- Encloses the batteries and electronics on the back of a walking exoskeleton. 60 a year.
- Datum: middle of the hip axis; x forward, y up, z right.
- A back plate spans x −226 to −231. Its contents reach x −285; the housing comes on from below.
- A back support lies against the front at x −223.4. Below y 17 its rear outline slopes forward, to x −192 at y −23, and runs straight down from there. M4 screws join it to the plate at y 30, z ±98.
- A cross beam, z ±130 and y 61 to 149, crosses the front. Rib feet 10 mm wide meet the plate at z ±70, from y 21 to 39 and from y 223 to 239. Leg cables cross at y 232, z ±12.
- 16 mm handle tubes enter both sides at x −244, y 99.
- A separate hood begins at y 226, with a vent slot of its own in each side. A rear lid, screwed to the plate, closes the service opening.
- A brake resistor inside may reach 90 °C. Air must pass through.
- Stay within z ±145, as the hip covers come in that far at their narrowest setting, and x −340.

The heat rules out the softer printing plastics, so I use ASA, which keeps its shape to about 95 °C. Sixty a year doesn't pay for a mould this large. It is printed standing on its bottom, with a 4.2 mm floor and 2.5 mm walls.

The front wall fills the space between the plate at x −226 and the back support, so the two M4 screws clamp it and it needs no lugs. Openings with 0.5 mm round the beam and 1 mm beside each lower rib foot let metal meet metal; printed plastic carries none of the wearer's load. A wide opening for the cables and the upper rib feet runs out at the top edge.

The rear window is up to about 220 mm wide and also open at the top, so hands reach the contents. Its rim is tapered to stand square to the curved skin. The sides have 17 mm holes for the handles and one 7 mm vent slot each. The top edge stops at y 225.8, just short of the hood.

CAD program (build123d, mm):

```python
"""Pack housing."""

import functools
import math
from bisect import bisect
from itertools import accumulate
from build123d import *

WALL = 2.5
BEAM_Y = 105
BEAM_BACK = -226
BEAM_HALF = 130
SLIDE_HIGH = 76
LIP = 6
RIB_Z = 70
PACK_FRONT = BEAM_BACK + WALL
PACK_FLOOR = 4.2
HOOD_SEAM = 226
PACK = [(-73, -106, 106, 196, 252, (3, 6), 224), (-48, -121, 121, 194, 276, (3, 6), 228), (20, -134, 134, 190, 295, (3, 6), 232), (100, -140, 140, 190, 301, (3.4, 6), 232), (160, -140, 140, 190, 301, (3.4, 6), 232),
        (215, -135, 135, 192, 296, (3, 6), 232), (262, -124, 124, 196, 279, (3, 6), 228), (307, -104, 104, 196, 244, (3, 6), 220)]
PACK_WAIST = [(-150, -80, 0), (-150, 320, 0), (PACK_FRONT, 249, 6), (PACK_FRONT, 14, 6)]
PACK_WINDOW = [(-95, -54, 24), (95, -54, 24), (112, 25, 80), (84, 120, 120), (106, 225, 80), (95, 289, 24), (-95, 289, 24), (-106, 225, 80), (-84, 120, 120), (-112, 25, 80)]
WINDOW_SILL = -51.6
PACK_VENTS = [((-254, -22), (-267, 52)), ((-251, 234), (-247, 262))]
REST_SCREWS = [(way * z, y) for way in (-1, 1) for z, y in ((98, 30), (88, 239))]
FLANGE_HALF = 120
HANDLE_D = 16
TIE_AT = (-204, 222)
TIE_SOCKET = 105
HANDLE = [(-244, 99, FLANGE_HALF), (-244, 99, 154), (-272, 103, 215), (-270, 218, 215), (*TIE_AT, 168), (*TIE_AT, TIE_SOCKET)]
RIB_FEET = (30, 232)
RIB_SCREWS = [(way * RIB_Z, y) for way in (-1, 1) for y in RIB_FEET]


def cross_section(x, y0, y1, z0, z1, n, mid, slope, side):
    """The outline across X at x: y0 to y1 wide at height mid, z0 to z1 high. n: 2 an ellipse, 3 full, 6 nearly square; (above, below) if they differ. Both halves lean in from mid by slope, the draft."""
    y, half, edges = (y0 + y1) / 2, (y1 - y0) / 2, []
    for high, power in zip((z1 - mid, z0 - mid), n if isinstance(n, tuple) else (n, n)):
        if abs(high) < 1e-6:
            edges.append(Edge.make_line((x, y1, mid), (x, y0, mid)))
            continue
        lean = min(slope * abs(high), 0.6 * half)
        turns = [k * math.pi / 400 for k in range(401)]
        rise = [abs(math.sin(t)) ** (2 / power) if 0 < k < 400 else 0 for k, t in enumerate(turns)]
        fine = [Vector(x, y + (half - lean * r) * math.copysign(abs(math.cos(t)) ** (2 / power), math.cos(t)), mid + high * r) for t, r in zip(turns, rise)]
        run = [0, *accumulate((b - a).length for a, b in zip(fine, fine[1:]))]
        spots = [(bisect(run, s := run[-1] * k / 12) - 1, s) for k in range(1, 12)]
        points = [fine[0], *(fine[i] + (fine[i + 1] - fine[i]) * ((s - run[i]) / (run[i + 1] - run[i])) for i, s in spots), fine[-1]]
        ways = [Vector(0, -lean, way * high).normalized() * (run[-1] / 12) for way in (1, -1)]
        edges.append(Edge.make_spline(points, ways, parameters=list(range(13)), scale=False))
    return Wire([edges[side < 0], Edge.make_line((x, y0, mid), (x, y1, mid))] if side else edges)


def rounded(s, depth, how):
    """Rows that close the end s over depth: a "dome", a barrel about "y" or "z" (which narrows at its tip, for draft), or "flat" with an edge of that radius."""
    x, y0, y1, z0, z1, n, mid = s
    y, out = (y0 + y1) / 2, []
    for f in (0.12, 0.2, 0.3, 0.4, 0.5, 0.6, 0.7, 0.8, 0.87, 0.93, 0.97, 0.99, 1):
        fy, fz = {"dome": (f, f), "y": (1, f), "z": (f, 1 - (1 - f) ** 4 * 1.3), "flat": (1, 1)}[how]
        edge = abs(depth) * (1 - f) * (how == "flat")
        out.append((x + depth * (1 - math.sqrt(1 - f * f)), y + (y0 - y) * fy + edge, y + (y1 - y) * fy - edge, mid + (z0 - mid) * fz + edge, mid + (z1 - mid) * fz - edge, n, mid))
    return out


def even(rows):
    """Rows at even steps, on curves that pass through the given ones and never overshoot them: a loft through uneven sections bulges."""
    flat = [(*r[:5], *(r[5] if isinstance(r[5], tuple) else (r[5], r[5])), r[6]) for r in rows]
    steps = [math.hypot(b[0] - a[0], max(abs(v - u) for u, v in zip(a[1:5], b[1:5]))) for a, b in zip(flat, flat[1:])]
    rates = [[(v - u) / h for u, v in zip(a, b)] for a, b, h in zip(flat, flat[1:], steps)]
    slopes = [rates[0], *([2 * p * q / (p + q) if p * q > 0 else 0 for p, q in zip(a, b)] for a, b in zip(rates, rates[1:])), rates[-1]]
    out, count = [], min(max(round(sum(steps) / 15), 20), 40)
    for i in range(count):
        s, k = i * sum(steps) / (count - 1), 0
        while k < len(steps) - 1 and s > steps[k]:
            s, k = s - steps[k], k + 1
        t, h = s / steps[k], steps[k]
        r = [(1 + 2 * t) * (1 - t) ** 2 * a + t * (1 - t) ** 2 * h * p + t * t * (3 - 2 * t) * b + t * t * (t - 1) * h * q for a, b, p, q in zip(flat[k], flat[k + 1], slopes[k], slopes[k + 1])]
        out.append((*r[:5], (r[5], r[6]), r[7]))
    return out


def laid(rows, wall, start, end, past):
    rows = [(*r[:5], r[5] if len(r) > 5 else 2.5, r[6] if len(r) > 6 else (r[3] + r[4]) / 2) for r in rows]
    if wall:
        slope = lambda k, i: (rows[min(k + 1, len(rows) - 1)][i] - rows[max(k - 1, 0)][i]) / (rows[min(k + 1, len(rows) - 1)][0] - rows[max(k - 1, 0)][0])
        rows = [(r[0], *(r[i] + wall * math.hypot(1, slope(k, i)) * (1 if i % 2 else -1) for i in range(1, 5)), *r[5:]) for k, r in enumerate(rows)]
    for way, how in ((1, start), (-1, end)):
        first, rest = (rows[0], rows[1:]) if way > 0 else (rows[-1], rows[-2::-1])
        first = (first[0] + way * (wall if how else -past * bool(wall)), *first[1:])
        rows = ((rounded(first, way * max(how[0] - wall, 1), how[1]) if how else [first]) + rest)[::way]
    return even(rows)


def body(rows, wall=0.0, start=None, end=None, side=0, past=1.0, draft=1.5, at=Plane.XY):
    """A smooth solid along X through rows (x, y0, y1, z0, z1, n, mid); n and mid may be left off; mid = z0 (a flat bottom) is for solid bodies with square or dome ends only.
    start, end: (depth, "dome", "y", "z" or "flat") closes that end inside the first or last x, round or with an edge radius, and the next row lies further in than depth; None cuts it square and leaves it open.
    With wall: the room inside, which runs past an open end. side: 1 or -1 gives only what lies above or below mid; a room then reaches 1 past it, so that a half shell is the one less the other. at: where X, Y and Z lie."""
    rows = [(*r[:6], r[6] - side * bool(wall)) for r in laid(rows, wall, start, end, past)]
    near = [(rows[max(k - 1, 0)], rows[min(k + 1, len(rows) - 1)]) for k in range(len(rows))]
    steep = [min(math.hypot(1, max(abs(b[1] - a[1]), abs(b[2] - a[2])) / (b[0] - a[0])), 4) for a, b in near]
    return Solid.make_loft([at * cross_section(*r, math.tan(math.radians(draft)) * s, side) for r, s in zip(rows, steep)])


def outline(corners, z=0):
    """A face through corners (x, y, radius); a radius shrinks where its sides are too short for it."""
    points, count = [Vector(c[0], c[1], z) for c in corners], len(corners)
    sides = [points[(k + 1) % count] - points[k] for k in range(count)]
    turns = [math.radians(sides[k - 1].get_angle(sides[k])) for k in range(count)]
    wanted = [c[2] * math.tan(turn / 2) for c, turn in zip(corners, turns)]
    room = [min(1, 0.98 * sides[k].length / max(wanted[k] + wanted[(k + 1) % count], 1e-9)) for k in range(count)]
    arcs = []
    for k, point in enumerate(points):
        reach, before, after = wanted[k] * min(room[k - 1], room[k]), sides[k - 1].normalized(), sides[k].normalized()
        arcs.append((point - before * reach, point + (after - before).normalized() * reach * math.tan(turns[k] / 4), point + after * reach))
    edges = []
    for k, arc in enumerate(arcs):
        edges += [Edge.make_three_point_arc(*arc)] if wanted[k] else []
        edges.append(Edge.make_line(arc[2], arcs[(k + 1) % count][0]))
    return Face(Wire(edges))


def inset(corners, by):
    """The corners of an anticlockwise outline whose sides are moved inward, all alike or each by its own amount."""
    count, moved = len(corners), []
    by = by if isinstance(by, list) else [by] * count
    ways = [(Vector(*corners[(k + 1) % count][:2]) - Vector(*corners[k][:2])).normalized() for k in range(count)]
    for k, (x, y, r, *_) in enumerate(corners):
        turn = ways[k - 1].cross(ways[k]).Z
        mean = (by[k - 1] + by[k]) / 2
        before, after = (by[k - 1], by[k]) if abs(turn) > 0.6 else (mean, mean)
        shift = (ways[k] * before - ways[k - 1] * after) / turn
        moved.append((x + shift.X, y + shift.Y, r - math.copysign(mean, turn) * (r > 40)))
    return moved


def disc(d, x=0, y=0):
    return Pos(x, y) * Face(Wire.make_circle(d / 2))


def oblong(x0, y0, x1, y1, r=0):
    return outline([(x0, y0, r), (x1, y0, r), (x1, y1, r), (x0, y1, r)])


def slot(a, b, wide):
    a, b = Vector(*a), Vector(*b)
    along = (b - a).normalized() * wide / 2
    side = Vector(-along.Y, along.X)
    return Face(Wire([Edge.make_line(a - side, b - side), Edge.make_three_point_arc(b - side, b + along, b + side),
                      Edge.make_line(b + side, a + side), Edge.make_three_point_arc(a + side, a - along, a - side)]))


ACROSS = Plane(origin=(0, 0, 0), x_dir=(0, 0, -1), z_dir=(1, 0, 0))  # sketches seen from the front: (left, up), raised forward
LEVEL = Plane(origin=(0, 0, 0), x_dir=(1, 0, 0), z_dir=(0, 1, 0))  # sketches seen from above: (forward, left), raised upward


def pad(sketch, start, end, plane=Plane.XY, mode=Mode.ADD):
    """Extrudes one face or several between two heights over a plane, in the part that is being built."""
    faces = sketch if isinstance(sketch, list) else [sketch]
    extrude([plane.offset(start) * face for face in faces], amount=end - start, dir=plane.z_dir, mode=mode)


def pocket(sketch, start, end, plane=Plane.XY):
    pad(sketch, start, end, plane, Mode.SUBTRACT)


def holes(spots, d, start, end, plane=Plane.XY):
    pocket([disc(d, *spot) for spot in spots], start, end, plane)


def pack_skin(wall=0):
    return body(PACK, wall, start=(8, "flat"), end=(8, "flat"), draft=0, at=Plane(origin=(0, 0, 0), x_dir=(0, 1, 0), z_dir=(-1, 0, 0)))


@functools.cache
def pack_shell():
    with BuildPart() as room:
        add(pack_skin(WALL))
        pocket(outline(inset(PACK_WAIST, -WALL)), -160, 160)
        split(bisect_by=LEVEL.offset(PACK[0][0] + PACK_FLOOR))
    with BuildPart() as shell:
        add(pack_skin())
        pocket(outline(PACK_WAIST), -160, 160)
        add(room.part, mode=Mode.SUBTRACT)
    return shell.part


def lid_seat(play=0):
    """The pack's window, tapered so that its rim stands square to the skin."""
    return Solid.make_loft([ACROSS.offset(x) * outline(inset(PACK_WINDOW, by + play)).outer_wire() for x, by in ((-310, -12), (-240, 16))], ruled=True)


@functools.cache
def pack_frame():
    """The pack without its lid, before it is parted into housing and hood."""
    with BuildPart() as frame:
        add(pack_shell())
        add(lid_seat(), mode=Mode.SUBTRACT)
        pocket(oblong(-90, WINDOW_SILL, 90, 0, 22), -320, -260, ACROSS)
        pocket([slot(a, b, 7) for a, b in PACK_VENTS], -160, 160)
        pocket(oblong(-BEAM_HALF - 0.5, BEAM_Y - SLIDE_HIGH / 2 - LIP - 0.5, BEAM_HALF + 0.5, BEAM_Y + SLIDE_HIGH / 2 + LIP + 0.5), BEAM_BACK - 0.5, -200, ACROSS)
        pocket(oblong(-80, 165, 80, 241, 10), BEAM_BACK - 0.5, -200, ACROSS)
        pocket([oblong(z - 6, y - 10, z + 6, y + 11, 1) for z, y in RIB_SCREWS[::2]], BEAM_BACK - 0.5, -200, ACROSS)
        holes(REST_SCREWS, 4.5, BEAM_BACK - 0.5, -200, ACROSS)
        holes([HANDLE[0][:2]], HANDLE_D + 1, -160, 160)
    return frame.part


with BuildPart() as housing:
    add(pack_frame())
    split(bisect_by=LEVEL.offset(HOOD_SEAM - 0.2), keep=Keep.BOTTOM)

result = housing.part
```
